A rivet gun moves up and down on this plate, and a sprung pin drives it. Datum: bottom middle of the rear face.
- Behind: four guide blocks, 27 wide and 35 high, centres y ±24, heights 20.5 and 58, M3 threads 20 mm apart across and 15 mm in height. A fixed plate lies 13 mm behind.
- The pin, 8 mm, stands 0.5 mm behind the rear face at y 0, in a bush 10 across and 12 long, from height 12 to 24. A 12 mm spring presses on the bush's support from above. A 12 mm washer, screwed to the pin's foot, carries the support from below.
- The plate may rise 6 mm on the pin; a 19 mm collar at height 82 then stops it.
- In front: a tool plate with M5 screws at y ±25, heights 7 and 68, and 4 mm dowels at y ±34, height 39.
- Beside: a proximity sensor on the fixed plate, 1 mm from this plate's edge at y +42. With the gun down it looks in at height 80, to see a plate that a jam has lifted.
- A jammed rivet pushes up 500 N, 57.5 mm ahead of the rear face.
- 20 a year.

Because the pin stands almost in the plate's rear face, the drive force stays close to the guides. I mill plate and lug from one 6061 block. The lug is 19 mm wide and reaches 10 mm back, which leaves 1 mm to the guide blocks and 3 to the fixed plate. It is reamed for the bush. Above and below it, a groove 7 mm deep gives the 12 mm spring and the washer 1.5 mm of room in front.

The plate is 84 x 76 x 12 mm. The 84 brings its edge within 1 mm of the sensor. The 76 covers both rows of blocks and puts the top edge 6 mm under the collar. There the collar meets only the strip in front of the groove, about 16 mm², so a jam presses with 500 / 16 = 31 MPa. The same jam tips the plate by 500 x 58 = 29 N m, or 770 N over blocks 37.5 mm apart.

Sixteen M3 screws are sunk from the front and leave 5 mm under their heads. The tool plate then lies flat over them.

CAD program (FreeCAD, mm):

```python
"""Slide plate."""

import FreeCAD as App
import Part
from FreeCAD import Vector

GUIDE_12 = dict(rail=12, rail_h=8, pitch=25, h=13, w=27, length=35, steel=22, along=15, across=20, gap=3, deep=3.5)  # MGN12C
POST = 40
POST_X = 140
MODULE = 60
PLATE_T = 12
HEAD_W = 84
BACK_X = POST_X - POST / 2 - MODULE - PLATE_T
CYLINDER_X = 35.5
HEAD_RAIL_Y = 24
SLIDE_X = BACK_X - GUIDE_12["h"]
SLIDE_H = 76
SLIDE_BLOCKS = (20.5, 58)
LUG_Z, LUG_H, LUG_W, GROOVE_D = 12, 12, 19, 7
TOOL_PLATE_SCREWS = [(y, z) for y in (-25, 25) for z in (7, 68)]
SLIDE_DOWELS = [(-34, 39), (34, 39)]
FLOAT_PIN_D = 8
CLEAR = {3: 3.4, 4: 4.5, 5: 5.5, 6: 6.6, 8: 9, 10: 11}
CAP_HEAD = {3: 5.5, 4: 7, 5: 8.5, 6: 10, 8: 13, 10: 16}
TIGHT = {3: 2.98, 4: 3.98, 5: 4.98}  # reamed for m6 dowels that stay in
DOWEL_IN = {4: 7, 5: 9}
X, Y, Z = Vector(1, 0, 0), Vector(0, 1, 0), Vector(0, 0, 1)
BOTH = (-1, 1)


def holes(shape, points, way, d, depth):
    for point in points:
        shape = shape.cut(Part.makeCylinder(d / 2, depth, point, way))
    return shape


def counterbored(shape, points, way, m, sink, depth):
    shape = holes(shape, points, way, CAP_HEAD[m] + 1, sink)
    return holes(shape, points, way, CLEAR[m], depth)


def seat(shape, point, way, d, depth, lead=0.5):
    """A bore with a lead-in."""
    shape = shape.cut(Part.makeCone(d / 2 + lead, d / 2, lead, point, way))
    return holes(shape, [point], way, d, depth)


def dowel_seats(shape, points, way, d):
    """Blind seats, drilled deeper than they are reamed."""
    shape = holes(shape, points, way, TIGHT[d], DOWEL_IN[d])
    return holes(shape, points, way, d - 0.2, DOWEL_IN[d] + 2)


def side(x, points):
    return [Vector(x, y, z) for y, z in points]


def block_holes(guide, x=0, y=0):
    return [(x + a * guide["along"] / 2, y + b * guide["across"] / 2) for a in BOTH for b in BOTH]


SLIDE_SCREWS = [(y, z) for b in BOTH for middle in SLIDE_BLOCKS for z, y in block_holes(GUIDE_12, middle, b * HEAD_RAIL_Y)]

axis = CYLINDER_X - SLIDE_X
plate = Part.makeBox(PLATE_T, HEAD_W, SLIDE_H, Vector(-PLATE_T, -HEAD_W / 2, 0))
plate = plate.fuse(Part.makeBox(10, LUG_W, LUG_H, Vector(0, -LUG_W / 2, LUG_Z)))
for bottom in (LUG_Z - SLIDE_H, LUG_Z + LUG_H):  # room for the float pin and its spring
    groove = Part.makeBox(GROOVE_D, LUG_W, SLIDE_H, Vector(-GROOVE_D, -LUG_W / 2, bottom))
    corners = [e for e in groove.Edges if e.BoundBox.XLength > GROOVE_D / 2]
    plate = plate.cut(groove.makeFillet(3.5, corners))
plate = plate.removeSplitter()

plate = seat(plate, Vector(axis, 0, LUG_Z), Z, FLOAT_PIN_D + 2, LUG_H, 0.3)
plate = counterbored(plate, side(-PLATE_T, SLIDE_SCREWS), X, 3, PLATE_T - 5, PLATE_T)
plate = holes(plate, side(-PLATE_T, TOOL_PLATE_SCREWS), X, 5, PLATE_T)  # M5
plate = dowel_seats(plate, side(-PLATE_T, SLIDE_DOWELS), X, 4)

# spot hole in the edge at y -42
plate = holes(plate, [Vector(-8, -HEAD_W / 2, 60)], Y, 3, 2)
plate = plate.cut(Part.makeCone(1.5, 0, 0.5, Vector(-8, -HEAD_W / 2 + 2, 60), Y))

result = plate
Part.show(result)
```
